Users change a drone's battery through this cover, which must continue the pod's outer shape and open without tools. From the nose tip, with heights counted from a level 198 mm below it, the pod's half width is 54, 82 and 94 mm and its crown 266, 307 and 315 mm high at x = 80, 200 and 360. The opening is cut straight across: from the crown near x = 82 down to (92, 257), back to (361, 297) and straight up, with 10.5 mm corners. A 5 mm ledge runs inside its edge, 1.65 mm under the pod's outside and 0.85 mm thick; its underside runs on at the same depth for 5 mm beyond the edge, where it is bonded under the pod's skin. Its 1 mm foam tape is squeezed by a quarter. In plan, each of two mirrored latch carriers below has 2.2 mm screws at (333, 42), (333, 57) and (350, 59) and a 3 mm pin at (346, 49), sliding 6.5 mm forward. Suction at 25 m/s is about 16 N. Yearly need: 200.

The cover has to match a doubly curved surface, and 200 a year would hardly repay a mould with a hook under it. I sinter it in PA12 and paint it.

The wall follows from the ledge: 1.65 mm less 0.75 mm of squeezed tape leaves 0.9 mm, and the outside is flush. The outline stands 0.7 mm inside the opening, so paint and scatter don't make it bind.

One hook and two latches hold it. At the front a tongue 20 mm wide and 1.4 mm thick passes under the ledge and ends 5 mm beyond the opening's edge. It lies 1.3 mm below the ledge so that the cover can come in tilted; a small lip then closes that gap to 0.1 mm.

At the rear, two slots 3.6 mm wide let the latch pins travel their 6.5 mm. The pins stay in reach from outside, so they also serve as handles. Six 2.4 mm holes pass the carriers' screws, which leaves the latches replaceable.

The part in CadQuery (millimetres):

```python
"""Front hatch."""

import math
import cadquery as cq

SHUT_LINE = 0.7  # gap round hatches and covers
DRAFT = 2  # degrees, at the seam of pod and booms
POD = (
    (0, 6, 192, 204, 198, 2.0, 2.0, 0.00),
    (30, 30, 173, 229, 201, 2.1, 2.2, 0.04),
    (80, 54, 153, 266, 210, 2.3, 2.8, 0.12),
    (130, 69, 138, 289, 222, 2.5, 3.6, 0.16),
    (200, 82, 130, 307, 239, 2.6, 4.4, 0.17),
    (280, 90, 127, 315, 254, 2.7, 4.8, 0.17),
    (360, 94, 127, 315, 265, 2.9, 4.8, 0.17),
    (480, 94, 127, 308, 264, 3.0, 4.8, 0.17),
    (570, 89, 127, 296, 253, 2.9, 4.8, 0.15),
    (650, 77, 128, 282, 238, 2.7, 4.2, 0.12),
    (760, 54, 151, 263, 219, 2.5, 3.0, 0.08),
    (820, 40, 168, 250, 210, 2.3, 2.4, 0.03),
    (858, 28, 179, 235, 207, 2.0, 2.0, 0.00),
)
POD_CORNER = 10.5  # of every opening that is routed in the pod
FRONT_OPENING = ((92, 257), (361, 297), (361, 335), (60, 335), (60, 290))
OPENING_FRONT = 82.399  # x where the front opening's edge meets the pod's crown
FRAME_X = {"front": 358}  # front faces
HATCH_WALL = 0.9
HATCH_PIN_Y = 49
PIN_AHEAD = 12
PIN_D = 3
LATCH_THROW = 6.5
GASKET = 0.75
COAMING_DEPTH = HATCH_WALL + GASKET + 0.85


def flip(v):
    return cq.Vector(v.x, -v.y, v.z)


def fair(rows, x):
    """The row at x, on curves that pass through the given rows and never overshoot them."""
    k = min(max(sum(r[0] <= x for r in rows) - 1, 0), len(rows) - 2)
    rate = lambda i, c: (rows[i + 1][c] - rows[i][c]) / (rows[i + 1][0] - rows[i][0])

    def slope(i, c):
        p, q = rate(max(i - 1, 0), c), rate(min(i, len(rows) - 2), c)
        return 2 * p * q / (p + q) if p * q > 0 else 0

    h = rows[k + 1][0] - rows[k][0]
    t = (x - rows[k][0]) / h
    return [(1 + 2 * t) * (1 - t) ** 2 * rows[k][c] + t * (1 - t) ** 2 * h * slope(k, c)
            + t * t * (3 - 2 * t) * rows[k + 1][c] + t * t * (t - 1) * h * slope(k + 1, c) for c in range(1, len(rows[0]))]


def steps(a, b, count):
    return [a + (b - a) * k / count for k in range(count + 1)]


def spaced(points, count):
    """Points at even steps along a fine polyline."""
    run = [0]
    for a, b in zip(points, points[1:]):
        run.append(run[-1] + math.dist(a, b))
    found = []
    for s in steps(0, run[-1], count):
        i = min(sum(r <= s for r in run) - 1, len(run) - 2)
        t = (s - run[i]) / (run[i + 1] - run[i])
        found.append(tuple(u + (v - u) * t for u, v in zip(points[i], points[i + 1])))
    return found


def ring(*runs):
    """A closed outline: a spline through each run of points, and a line from each run to the next."""
    edges = []
    for run, following in zip(runs, runs[1:] + runs[:1]):
        edges.append(cq.Edge.makeSpline(run, parameters=[float(k) for k in range(len(run))]))
        edges.append(cq.Edge.makeLine(run[-1], following[0]))
    return cq.Wire.assembleEdges(edges)


HULL_POINTS = 28


def hull_outside(rows, x):
    """(y, z) from crown to belly on the right side of a hull."""
    half, belly, crown, mid, full_up, full_down, lean = fair(rows, x)
    fine = []
    for turn in steps(math.pi / 2, -math.pi / 2, 600):
        high, full = (crown - mid, full_up) if turn > 0 else (belly - mid, full_down)
        rise = abs(math.sin(turn)) ** (2 / full)
        y = half * round(math.cos(turn), 12) ** (2 / full) * (1 - (turn < 0) * lean * rise ** 1.5)
        fine.append((y, mid + rise * (high - math.copysign(y * math.tan(math.radians(DRAFT)), high))))
    return spaced(fine, HULL_POINTS)


def hull(rows, x, inset=0.0):
    """Points from crown to belly at x, inset under the outside."""
    here, ahead, behind = (hull_outside(rows, x + dx) for dx in (0, -1, 1))
    line = [(-here[1][0], here[1][1]), *here, (-here[-2][0], here[-2][1])]
    points = []
    for k, (y, z) in enumerate(here):
        out = cq.Vector(0, line[k][1] - line[k + 2][1], line[k + 2][0] - line[k][0]).normalized()
        taper = (out.y * (behind[k][0] - ahead[k][0]) + out.z * (behind[k][1] - ahead[k][1])) / 2
        points.append(cq.Vector(x, y, z) - out * (inset * math.hypot(1, taper)))
    return points


def over(points, count=HULL_POINTS // 2):
    """A section's run from left to right over its crown."""
    half = points[:count + 1]
    return [flip(p) for p in half[:0:-1]] + half


def hull_cap(rows, x0, x1, inset, wall, count=HULL_POINTS // 2, pitch=15):
    """The top of a hull from x0 to x1, as a shell."""
    sections = [
        ring(over(hull(rows, x, inset), count), over(hull(rows, x, inset + wall), count)[::-1])
        for x in steps(x0, x1, max(round((x1 - x0) / pitch), 3))
    ]
    return cq.Workplane(obj=cq.Solid.makeLoft(sections))


def hull_z(rows, x, y):
    """Height of the top of a hull at x and y."""
    line, low, high = cq.Edge.makeSpline(over(hull(rows, x))), 0, 1
    for _ in range(16):
        middle = (low + high) / 2
        low, high = (low, middle) if line.positionAt(middle).y > y else (middle, high)
    return line.positionAt(low).z


def across(points, radius, less=0.0):
    """A prism along y through an outline of (x, z) corners."""
    return (
        cq.Workplane("XZ", origin=(0, 150, 0))
        .polyline(points).close()
        .offset2D(-less)
        .extrude(300)
        .edges("|Y").fillet(radius - less)
    )


def on_back(x, y):
    """A screw's seat on the pod's back."""
    z = lambda dx, dy: hull_z(POD, x + dx, y + dy)
    return cq.Plane(origin=(x, y, z(0, 0) + 0.05), normal=(z(-4, 0) - z(4, 0), z(0, -4) - z(0, 4), 8))


def hatch(opening, gap=SHUT_LINE):
    """The pod's skin inside an opening."""
    xs = [x for x, _ in opening]
    skin = hull_cap(POD, min(xs) - 2, max(xs) + 2, 0, HATCH_WALL)
    return skin.intersect(across(opening, POD_CORNER, gap))


def tongue(front, under, root=0.5, half=9):
    """Hooks in at an opening's front, so far under the pod's outside; its root begins less deep, and has that half width."""

    def layer(x0, x1, inset, wall, y):
        brick = cq.Workplane("XY", origin=(front - 20, 0, 100)).box(50, 2 * y, 240, centered=(False, True, False))
        return hull_cap(POD, front + x0, front + x1, inset, wall, 4).intersect(brick)

    return (
        layer(10, 16, root, under + 2 - root, half)
        .union(layer(-5, 15, under + 1.3, 1.4, 10))
        .union(layer(-4.5, -1.5, under + 0.1, 1.8, 4))
    )


part = hatch(FRONT_OPENING).union(tongue(OPENING_FRONT, COAMING_DEPTH))

# The way of each latch's pin
pin_x = FRAME_X["front"] - PIN_AHEAD
slots = (
    cq.Workplane("XY", origin=(0, 0, 200))
    .pushPoints([(pin_x - LATCH_THROW / 2, y) for y in (HATCH_PIN_Y, -HATCH_PIN_Y)])
    .slot2D(LATCH_THROW + PIN_D + 0.6, PIN_D + 0.6)
    .extrude(150)
)
part = part.cut(slots)

# The three screws that hold a pin's guide under the front hatch, on either side
for dx, dy in ((-13, -7), (-13, 8), (4, 10)):
    screw = cq.Workplane(on_back(pin_x + dx, HATCH_PIN_Y + dy)).circle(1.2).extrude(4, both=True)
    part = part.cut(screw).cut(screw.mirror("XZ"))

result = part
```
